The outer end of each axle on a child's toy car needs a smooth cover that also keeps the foam wheel on. From the wheel's outer face inward there is a hexagonal hole, 7.4 mm across flats, with 3 mm of depth free; the 4.5 mm axle comes through it and should stop 1 mm outside that face, which sets the wheels' spacing. It goes on by hand with at most 60 N and is touched by children in play; the maker needs 80,000 a year and its tools open along one line only.

This piece is both cover and stop. I mould it in LDPE, which stretches over a plain rod and has no hard edge for a child to fall on. But at 14 mm across and 5.4 mm long it is small enough to choke on, and what a hand pushes on a hand can pull off. It drops into the 31.7 mm cylinder that toys are tested with, and a wider dome would not spare the kit, since the hub behind the wheel drops in too. So the kit is for children of three and over, and I ask the pack's designer to print the small-parts warning on it: choking hazard, not for children under three.

A hexagon, 8 mm across flats and 3 mm long, enters the wheel with 0.6 mm of squeeze. The blind bore is 4.4 mm across and 4 mm deep from the hexagon's tip, so the axle meets its floor 1 mm outside the wheel's face. The child pushes until it stops, and the spacing is right without measuring.

The dome is 14 mm across and 2.4 mm high, which leaves a 1.4 mm floor under the axle's push. Its flat side clamps the foam. The mould parts at the rim, with the dome in one half and the hexagon in the other.

The part in build123d (millimetres):

```python
"""Cap."""

from build123d import *

WHEEL_T = 6
AXLE_D = 4.5
HUB_D = 14
HUB_BORE = AXLE_D - 0.1
HUB_AF, SHANK_L = 8, WHEEL_T / 2  # the hexagon keys the wheel and ends in its middle
CAP_RIM, CAP_H = 0.9, 2.4
CAP_SEAT = 4  # depth of the axle in the cap
LEAD_IN, ROOT_R = 0.4, 0.4
DRAFT, RIM_LEAN = 1, 0.05


def with_shank(flange):
    """Adds the hexagon that enters the wheel to a flange that lies under z = 0."""
    with BuildPart() as piece:
        add(flange)
        with BuildSketch():
            RegularPolygon(HUB_AF / 2, 6, major_radius=False)
        extrude(amount=SHANK_L, taper=DRAFT)
        chamfer(piece.edges().group_by(Axis.Z)[-1], LEAD_IN)
        fillet(piece.edges().filter_by(GeomType.LINE).filter_by_position(Axis.Z, -0.01, 0.01), ROOT_R)
    return piece.part


# z = 0 bears on the wheel; the axle stops on the floor of the bore
with BuildPart() as cap:
    with BuildSketch(Plane.XZ):
        with BuildLine():
            Polyline((0, -CAP_H), (0, 0), (HUB_D / 2, 0), (HUB_D / 2 - RIM_LEAN, -CAP_RIM))
            TangentArc((0, -CAP_H), (HUB_D / 2 - RIM_LEAN, -CAP_RIM), tangent=(1, 0))
        make_face()
    add(with_shank(revolve(axis=Axis.Z, mode=Mode.PRIVATE)))
    with Locations((0, 0, SHANK_L)):
        CounterSinkHole(HUB_BORE / 2, HUB_BORE / 2 + LEAD_IN, CAP_SEAT, 90)

result = cap.part
```
